Eight M10 screws of class 12.9, on a 100 mm circle with the first 22.5° off the datum line, clamp a robot's elbow reducer through an aluminium A356 arm. Their heads are 16 mm across and pull with about 45 kN each; what is needed, 400 times a year, is a piece between heads and casting that keeps the aluminium from yielding. It lies in a faced pocket of Ø120 mm, round a tube flange of Ø68 mm on the same centre.

Directly under a head there are π/4 × (16² − 11²) = 106 mm², so 45 kN would press on the casting with 424 MPa, and A356 yields at less than half of that. Loose washers would spread the load too, but eight of them can be forgotten or lie askew; one ring cannot.

It is 4 mm thick C45, which bears more under the heads than mild steel. Outside it is Ø117 and inside Ø75, clear of pocket and flange. If the ring shares the load evenly, each screw has about 700 mm² of casting beneath it, or 65 MPa. Close to the heads it is more, but well below 424.

The outline and eight 11 mm holes are laser cut in one go. The ring is blackened and needs no machining.

The part in FreeCAD (millimetres):

```python
"""J3 pressure ring."""

import math
import FreeCAD as App
import Part
from FreeCAD import Vector

CLEARANCE = {3: 3.4, 4: 4.5, 5: 5.5, 6: 6.6, 8: 9, 10: 11, 12: 13.5, 16: 18, 20: 22}


def polar(radius, angle):
    return radius * math.cos(math.radians(angle)), radius * math.sin(math.radians(angle))


def circle(d, count):
    """Evenly spaced spots, the first half a pitch off the X axis."""
    return [polar(d / 2, 180 / count + 360 * k / count) for k in range(count)]


RING_SHEET, RING_WIDTH = 4, 17  # steel rings between the carriers' screws and the casting

carrier_bolts = (100, 8, 10)  # diameter, count, screw
d, count, screw = carrier_bolts

ring = Part.makeCylinder((d + RING_WIDTH) / 2, RING_SHEET)
seat = Part.makeCylinder((d - RING_WIDTH - 2 * RING_SHEET) / 2, RING_SHEET + 2, Vector(0, 0, -1))
ring_holes = [
    Part.makeCylinder(CLEARANCE[screw] / 2, RING_SHEET + 2, Vector(x, y, -1))
    for x, y in circle(d, count)
]

result = ring.cut([seat, *ring_holes])
Part.show(result)
```
